Eight of these end the four forearm tubes of a picking robot, 320 a year. Each lets a tube swing on a pin. The datum is where the pin's axis crosses the tube's.
- Tube: carbon fibre, 20 mm outside, 16 mm inside; its end face lies 14 mm from the pin's axis.
- Two sealed ball bearings, 12 × 21 × 5 mm. A 13 mm spacer between their inner rings has a collar 18.6 mm across, which the block must keep roughly central while the pin goes in.
- The inner rings are clamped on the pin as a stack 23 mm long, centred on the datum.
- Parts fixed to the pin come as close as 12.5 mm to the datum on either side.
- Up to 500 N along the tube, both ways, many times a minute.
- Tube length must repeat without hand fitting.

The bearings set the head: 25 mm across leaves 2 mm of wall round a 21 mm seat, and 24 mm along the pin leaves 0.5 mm to the parts beside it.

Two tight seats against two shoulders would load the bearings sideways if the depths were slightly off. So the front seat is a light press, 5.5 mm deep, and locates the block. The back one is 0.02 mm over size and 0.3 mm deeper, and its bearing floats. The 19 mm bore between them guides the spacer's collar.

A plug 15.85 mm across and 30 mm long is bonded into the tube. It has about 1,450 mm² of glue, so 500 N shears it at 0.34 MPa. The head's face, 14 mm from the axis, stops the tube. The plug is drilled 10 mm to save weight.

It is 6061-T6 round bar: the plug is turned, the head milled square, and both seats cut in one set-up to keep them in line.

The part in build123d (millimetres):

```python
"""Bearing block."""

import math
from build123d import *

LEAD_IN = 0.4  # chamfer on the seats; the plug's end has twice as much
DRILL_POINT = 140
BEARING = PIN_D, BEARING_D, BEARING_W = 12, 21, 5  # 6801-2RS
SEAT_D = BEARING_D - 0.01
FLOAT_D, FLOAT = BEARING_D + 0.02, 0.3  # G7: a block's front bearing locates it, the back one floats clear of its shoulder
SEAT_SHOULDER = 19
BLOCK_W, BLOCK_T, BLOCK_NECK, BLOCK_R, SEAT_DEPTH = 25, 24, 14, 1.5, 5.5
PLUG_D, PLUG_L, PLUG_BORE = 15.85, 30, 10  # bonded in the tube
CUT = Mode.SUBTRACT
UNDER = Rot(180, 0, 0)


def section(*points):
    """Half the section of a turned piece, from (diameter, z) corners."""
    with BuildSketch(Plane.XZ) as half:
        Polygon(*[(d / 2, z) for d, z in points], align=None)
    return half.sketch


def round_bar(d, z0, z1, mode=Mode.ADD):
    with Locations((0, 0, (z0 + z1) / 2)):
        Cylinder(d / 2, abs(z1 - z0), mode=mode)


def cut_turned(*points):
    with BuildPart(mode=Mode.PRIVATE) as cutter:
        revolve(section(*points), axis=Axis.Z)
    add(cutter.part, mode=CUT)


def point_of(d):
    return d / 2 / math.tan(math.radians(DRILL_POINT / 2))


def drilled(d, depth):
    cut_turned((0, 0), (d, 0), (d, -depth), (0, -depth - point_of(d)))


def seat(d, depth):
    """A flat-bottomed or through bore with a lead-in."""
    cut_turned((0, 0), (d + 2 * LEAD_IN, 0), (d, -LEAD_IN), (d, -depth), (0, -depth))


def on_edge(origins, normal):
    return Locations(*[Location(Plane(origin, z_dir=normal)) for origin in origins])


def block_outline():
    with BuildSketch(Plane.YZ.offset(-BLOCK_W / 2)) as outline:
        RectangleRounded(BLOCK_W, BLOCK_T, BLOCK_R)
    return outline.sketch


with BuildPart() as block:
    extrude(block_outline(), amount=BLOCK_W / 2 + BLOCK_NECK)
    with on_edge([(BLOCK_NECK, 0, 0)], (1, 0, 0)):
        round_bar(PLUG_D, 0, PLUG_L)
    chamfer(block.faces().sort_by(Axis.X)[-1].edges(), 2 * LEAD_IN)
    with on_edge([(BLOCK_NECK + PLUG_L, 0, 0)], (1, 0, 0)):
        drilled(PLUG_BORE, PLUG_L - PLUG_BORE / 2)
    with Locations(Pos(Z=BLOCK_T / 2)):
        seat(SEAT_D, SEAT_DEPTH)
    with Locations(Pos(Z=-BLOCK_T / 2) * UNDER):
        seat(FLOAT_D, SEAT_DEPTH + FLOAT)
    Hole(SEAT_SHOULDER / 2)

result = block.part
```
